One hand-turned nut closes the basket that grips a snare drum. It climbs a vertical post threaded Tr 20 × 2 and lifts a slider through a nylon washer.

Taking the nut's lower face as datum: the washer's underside lies 11 mm up. The washer is 25.9 mm outside, 20.2 mm inside and 1.5 mm thick, and must stay centred while standing proud of the nut. Two steel rods, 6.4 mm thick, stick out on opposite sides with their axes 6.5 mm up, and reach 43.5 mm from the post's axis. They must never work loose.

The player applies 1.5 N·m, which makes a push of 425 N; a rough hand may put 4 N·m on one rod. Playing vibration mustn't turn the nut. Bright finish, 20,000 a year.

A thread, a round body and a washer seat are all turning work, so the nut comes from bar in free-cutting steel 11SMnPb30.

It is 34 mm across and 12 mm high. The 11 mm of thread gives 5.5 turns, which carry 425 / (π × 19 × 1 × 5.5) = 1.3 MPa, so wear should be slow. The thread's lead angle of 1.9° keeps it from running back under a steady load; vibration is to be tested.

On top, a seat 26.2 mm wide and 1 mm deep centres the washer and leaves 0.5 mm of it proud.

Each rod sits in a 6.5 mm hole, 4 mm deep at its full width, which stops short of the thread. The rods are silver-brazed in, with 0.05 mm of gap all round for the braze. A press fit that short would rely on friction alone under a 4 N·m pull. Nut and rods are then chrome-plated as one piece, which also covers the joints.

CAD program (CadQuery, mm):

```python
"""Basket nut."""

from math import acos, cos, degrees, radians, sin, tan
import cadquery as cq

NUT_TURN = 11
ARM_ANGLE = 28
ARM_JOINT = 77.5
STRIP_L = 108
HUB_H = 21
HEAD_SOCKET_H = 44
POST_L = 83.5
THREAD_D, THREAD_PITCH, THREAD_ANGLE, THREAD_ROOT_GAP = 20, 2, 30, 0.25
THREAD_PLAY = 0.1
NUT_D, NUT_H, NUT_CHAMFER, NUT_EDGE = 34, 12, 2.5, 0.6
ROD_Z = 6.5
ROD_HOLE, ROD_SEAT = 6.5, 4  # the rods are silver-brazed in
THRUST_T = 1.5
THRUST_SEAT_D, THRUST_Z = 26.2, 11  # its seat in the nut


def strip_angle(run):
    """Slope of a brace or link whose ends lie run apart in plan."""
    return degrees(acos(run / STRIP_L))


def link_angle(arm_angle):
    return strip_angle(ARM_JOINT * cos(radians(arm_angle)))


def slider_gap(arm_angle):
    """Height of the arms' pivots above the links' pivots."""
    return STRIP_L * sin(radians(link_angle(arm_angle))) - ARM_JOINT * sin(radians(arm_angle))


TILT_Z = 397.5
POST_Z = TILT_Z + HEAD_SOCKET_H / 2
HUB_Z = POST_Z + POST_L + HUB_H / 2
SLIDER_Z = HUB_Z - slider_gap(ARM_ANGLE)
NUT_Z = SLIDER_Z - HUB_H / 2 - THRUST_T - THRUST_Z
NUT_THREAD_START = (THREAD_PITCH * (0.5 + NUT_TURN / 360) + POST_Z - NUT_Z) % THREAD_PITCH


def drilled(d, depth):
    """The room that a twist drill takes, going in along -x from the nut's side."""
    return (
        cq.Workplane("XZ", origin=(NUT_D / 2, 0, ROD_Z))
        .polyline([(0, 0), (0, d / 2), (-depth, d / 2), (-depth - 0.3 * d, 0)])
        .close()
        .revolve(360, (0, 0), (1, 0))
    )


def groove_width(depth):
    """Width of the thread's groove, that far below the pitch line."""
    return THREAD_PITCH / 2 + THREAD_PLAY - 2 * depth * tan(radians(THREAD_ANGLE / 2))


def thread_groove(side, start, length):
    """The groove, turn by turn: side is -1 on the post and 1 in the nut."""
    r, deep = (THREAD_D - THREAD_PITCH / 2) / 2, THREAD_PITCH / 4 + THREAD_ROOT_GAP
    turn = (
        cq.Workplane("XZ")
        .polyline([(r + side * d, s * groove_width(d) / 2) for d, s in ((deep, -1), (deep, 1), (-deep, 1), (-deep, -1))])
        .close()
        .sweep(cq.Wire.makeHelix(THREAD_PITCH, THREAD_PITCH, r), isFrenet=True)
    )
    return turn.newObject(
        [
            turn.val().moved(cq.Location(cq.Vector(0, 0, start + k * THREAD_PITCH)))
            for k in range(-2, int(length / THREAD_PITCH) + 2)
        ]
    )


bore_r = (THREAD_D - THREAD_PITCH) / 2
nut = (
    cq.Workplane("YZ")
    .polyline(
        [
            (bore_r + NUT_EDGE, 0),
            (NUT_D / 2 - NUT_CHAMFER, 0),
            (NUT_D / 2, NUT_CHAMFER),
            (NUT_D / 2, NUT_H - NUT_EDGE),
            (NUT_D / 2 - NUT_EDGE, NUT_H),
            (THRUST_SEAT_D / 2, NUT_H),
            (THRUST_SEAT_D / 2, THRUST_Z),
            (bore_r + NUT_EDGE, THRUST_Z),
            (bore_r, THRUST_Z - NUT_EDGE),
            (bore_r, NUT_EDGE),
        ]
    )
    .close()
    .revolve(360, (0, 0), (0, 1))
)
nut = nut.cut(thread_groove(1, NUT_THREAD_START, THRUST_Z))

rod_seat = drilled(ROD_HOLE, ROD_SEAT)
nut = nut.cut(rod_seat).cut(rod_seat.rotate((0, 0, 0), (0, 0, 1), 180))

result = nut
```
